We need the outermost fore-and-aft member of a cultivator's centre frame, one on each side, 300 a year. Measure from its front end, on its centre line.

At 0 it meets the rear face of the front bar, which is 150 mm high and swept back 9 degrees from square. A cross bar, also 150 mm high, comes in from the inboard side at 884. The saddle of the wheel shaft, 220 mm long and 40 mm wide, sits under it at 1,648. Two ranks, 100 mm square, cross underneath at 3,094 and 3,644. Its underside is level with the front bar's.

On the road the saddle pushes up with 15 kN, and potholes double that. Take the member as held at the front bar and the first rank. All joints are permanent. It lives outdoors in mud and dust.

The pothole load decides the section. With 30 kN at 1,648 mm on a 3,094 mm span, the bending moment is 30 x 1.648 x 1.446 / 3.094 = 23 kN·m. A 150 x 100 x 5 box tube in S355, standing on its short side, has a section modulus of about 100 cm³ and sees some 230 MPa. A 100 x 100 x 5 tube would see about 400 MPa and yield.

The 150 mm height also matches the front bar and the cross bar, so their welds run the full depth. The 100 mm wide underside gives the 40 mm saddle room for a fillet on each side.

I saw it from stock tube, 3,694 mm long on the centre line, so that it ends flush with the rear face of the last rank. The front end is mitred 9 degrees to lie against the swept bar. The rear is square. There are no holes: everything is welded on, and the frame is painted afterwards.

The part in CadQuery (millimetres):

```python
"""Outer rail. z runs to the rear from its front end, on its centre line; x is its height, and y points inboard."""

from math import cos, radians, tan
import cadquery as cq

RAIL = (150, 100, 5)
RANK = (100, 100, 5)
HALF = RANK[0] / 2
RANK_Y = (1080, 2340, 3130, 3680, 4200)
OUTER_X = 1943
RAKE = 9
DISC_Y = -120
BAR_LEAD = 200


def slope(angle):
    return tan(radians(angle))


def bar_y(x, lead):
    """y at x of a line swept back by RAKE, `lead` ahead of the one through (0, DISC_Y).

    Here x runs out from the machine's middle and y to the rear.
    """
    return DISC_Y + x * slope(RAKE) - lead / cos(radians(RAKE))


section = RAIL
length = RANK_Y[3] + HALF - bar_y(OUTER_X, BAR_LEAD - HALF)
start = -RAKE

height, width, wall = section

bore = (
    cq.Workplane("XY", origin=(0, 0, -width))
    .rect(height - 2 * wall, width - 2 * wall)
    .extrude(length + 2 * width)
    .edges("|Z")
    .fillet(wall)
)

raked_end = (
    cq.Workplane("YZ")
    .polyline(
        [
            (-width, -width * slope(start)),
            (width, width * slope(start)),
            (width, -2 * width),
            (-width, -2 * width),
        ]
    )
    .close()
    .extrude(height, both=True)
)

result = (
    cq.Workplane("XY", origin=(0, 0, -width))
    .rect(height, width)
    .extrude(length + width)
    .edges("|Z")
    .fillet(2 * wall)
    .cut(bore)
    .cut(raked_end)
)
```
